- Closes the front end of a lunar rover's hull against dust, and stiffens that end.
- Datum: the hull's centreline and underside. The hull is 480 mm wide; the deck's underside lies at 348 mm and overhangs the front.
- Behind the part stands an 8 mm frame with M4 threads at ±229 mm, at heights 40, 175 and 310.
- Three units sit in front and are screwed through into M4 threads at ±18 mm: charging coil (0.6 kg) at height 85, camera at 197, lidar at 255.
- Leads of up to 6 mm pass at 36 mm left, heights 85 and 255, into the backs of coil and lidar, which lie flat on the part and cover these holes. An M12 cable gland sits at 75 mm left, height 209.
- Launch gives 10 g. People handle the edges during assembly.
- Two a year.

The frame behind carries the units: at 10 g the coil pulls with 0.6×98 = 59 N, and its screws end in the frame. The part only has to close the end and carry shear, so flat 5052 sheet of 1 mm is enough.

At two a year a laser cuts outline and holes in one go, with no tooling. The sheet is 480 wide and 347.5 high, which leaves 0.5 mm under the overhanging deck. All four corners have a 3 mm radius. Square ones would keep sharp points, even with their edges broken by 0.2 mm, and could hurt whoever handles the sheet.

All twelve screw holes are 4.5 mm, so they forgive small errors between sheet and frame. The two lead holes and the gland's hole are all 12.5 mm. The outline and these three larger openings, which a fingertip can enter, have their edges broken by 0.2 mm on both faces. The finished sheet is painted.

CAD program (CadQuery, mm):

```python
"""Front skin."""

import cadquery as cq

HULL_H = 348
HULL_HALF = 240
HULL_T = 1
END_SCREWS = [(y, z) for y in (-229, 229) for z in (40, 175, 310)]
COIL_H = 85
WEDGE_H = 197
LIDAR_H = 255
PAIR_Y = 18
LEAD_Y = 36
CAMERA_GLAND = (75, 209)
EDGE_BREAK = 0.2  # the break is brushed on, as the sheet is too large for a tumbler
CLEAR = {3: 3.4, 4: 4.5, 5: 5.5, 6: 6.6, 10: 11}


def pair(height, y=0):
    return [(y - PAIR_Y, height), (y + PAIR_Y, height)]


height = HULL_H - 0.5

skin = (
    cq.Workplane("YZ")
    .center(0, height / 2)
    .rect(2 * HULL_HALF, height)
    .extrude(HULL_T)
    .edges("|X")
    .fillet(3)
    .faces(">X")
    .workplane(origin=(0, 0, 0))
    .pushPoints([(LEAD_Y, COIL_H), (LEAD_Y, LIDAR_H), CAMERA_GLAND])
    .hole(12.5)
)

# Breaks the outline of the sheet, and all openings that a fingertip enters, on both faces.
skin = skin.faces("|X").edges().chamfer(EDGE_BREAK)

skin = (
    skin.faces(">X")
    .workplane(origin=(0, 0, 0))
    .pushPoints(END_SCREWS + pair(COIL_H) + pair(WEDGE_H) + pair(LIDAR_H))
    .hole(CLEAR[4])
)

result = skin
```
